- Closes one slot of a motor's stator after the coil is in, and keeps the wires from the slot's mouth.
- Radii are from the motor's axis. The slot runs from 48.5 outward; its mouth is 2.4 wide and opens into the 95 mm stator bore, where the rotor turns.
- An insulating liner already covers the slot's sides down to 48.5. Between its legs the room is 4.3 wide at 50.5 and 4.9 wide at 54.
- The core is 110 long. The insulation must continue past both of its ends.
- 460 V winding, class F (155 °C), varnished afterwards.
- It is pushed in endways, past the wires.
- 72,000 a year.

A flat strip would leave a path for a wire between its edge and the liner. This wedge is therefore a U: its round back closes the mouth and its two legs run outward to a radius of 54 mm, lapped inside the liner's legs. The coil presses the legs against the liner.

Aramid paper stands class F heat and takes varnish. At 0.25 mm it costs the copper little room, and the legs still spring outward. The back has a radius of 2.15 mm and rests at 48.5 mm, a full millimetre outside the stator bore, so the rotor cannot touch it.

The strip is 116 mm long, 3 mm past the core at each end. At 72,000 a year it is cut on a steel-rule die and formed hot, so that the U keeps its shape while it is pushed in.

The part in CadQuery (millimetres):

```python
"""Slot wedge. Caps the coil, with its legs lapped inside the liner's."""

from math import cos, pi, sin, tan
import cadquery as cq

CORE_L = 110
SLOTS = 36
SLOT_FOOT = 48.5
SLOT_CENTRE = 61
SLOT_R = 3.3
LINER = 0.25
LINER_OUT = 3
WEDGE_TO = 54
SLOT_LEAN = pi / SLOTS
WEDGE_R = (SLOT_R - LINER - (SLOT_CENTRE - SLOT_FOOT) * sin(SLOT_LEAN)) / (1 - sin(SLOT_LEAN))
WEDGE_CENTRE = SLOT_FOOT + WEDGE_R


def u_shape(centre, r, end, lean=SLOT_LEAN):
    """A round on +x whose sides run to x = end, between teeth of even width."""
    side = (centre - r * sin(lean), r * cos(lean))
    toe = (end, side[1] - (side[0] - end) * tan(lean))
    return (
        cq.Workplane("XY", origin=(0, 0, -LINER_OUT))
        .moveTo(*side)
        .lineTo(*toe)
        .lineTo(toe[0], -toe[1])
        .lineTo(side[0], -side[1])
        .threePointArc((centre + (r if end < centre else -r), 0), side)
        .close()
    )


centre = WEDGE_CENTRE
r = WEDGE_R
end = WEDGE_TO
length = CORE_L + 2 * LINER_OUT

paper = u_shape(centre, r, end).extrude(length).cut(u_shape(centre, r - LINER, end).extrude(length))

result = paper
```
